Please design the bracket under a grinder's work table. Datum is the axis of a horizontal M14 stud, which stands out of the flat side of a 40 mm square bar. The bar ends 22 mm in front of the stud.

The bracket lies flat on the bar and is clamped by a washer and a nut tightened to 100 Nm. With the nut slack, the table must lift by 50 mm and tilt by 45°. At its lowest, the table's underside is 83.6 mm above the stud. The table reaches from 10.5 mm in front of the stud to 124.5 mm behind it; the last 10 mm underneath are bevelled away and must stay free.

The worst load is 410 N downward at the table's rear edge, up to 125 mm to the side of the bracket. It must not slip. Quantity is 300 a year.

Lift and tilt on one stud call for a flat plate with an upright slot. It is laser cut from 12 mm S235, which also welds to the table. The clamping faces stay bare, since paint would creep under the nut.

The slot is 15 mm wide and 64 mm long, which gives the 50 mm of lift. The strip round it is 44 mm wide, so 29 mm of steel remains beside the slot. The load 125 mm to the side bends that section with 51 Nm: 51,000 / 696 mm³ = 74 MPa.

About the stud the load also makes 51 Nm, which brings that section to about 90 MPa. The nut clamps with about 36 kN, and friction on the bar's face holds around 100 Nm.

Above the stud the plate widens backward to carry the table's overhang. It supports the table to 104 mm behind the stud, which stops 10.5 mm short of the bevel.

The part in CadQuery (millimetres):

```python
"""Rest bracket, drawn lying flat: the stud's axis is z, x points backward and y up."""

import cadquery as cq

PLATE = 12
ARM = 40
ARM_PLAY = 0.4
POCKET = ARM + ARM_PLAY
POCKETS, PITCH = 5, POCKET + PLATE
ARM_Z = 292
ARM_ZS = [ARM_Z - i * PITCH for i in range(POCKETS)]
REST_Z = 166
REST_ARM_Y = -354
REST_LIFT = 50
STUD_Y = -332
STUD_Z = ARM_ZS[-1]
STUD_D = 14
STUD_END = STUD_Y - REST_ARM_Y


def outline(*corners):
    """A polygon, counter-clockwise; a corner's third number is its radius."""
    shape = cq.Workplane("XY").polyline([c[:2] for c in corners]).close().extrude(PLATE)
    for x, y, radius in [c for c in corners if len(c) == 3]:
        corner = cq.selectors.NearestToPointSelector((x, y, PLATE / 2))
        shape = shape.edges("|Z").edges(corner).fillet(radius)
    return shape


top, bottom = REST_Z - STUD_Z, -REST_LIFT - STUD_END
bracket = outline((-STUD_END, bottom, 10), (STUD_END, bottom, 10), (STUD_END, 20, 30), (104, top - 15, 5), (104, top),
                  (0, top), (-STUD_END, top - 12, 8))
slot = (
    cq.Workplane("XY")
    .center(0, -REST_LIFT / 2)
    .slot2D(REST_LIFT + STUD_D, STUD_D + 1, 90)
    .extrude(PLATE)
)

result = bracket.cut(slot)
```
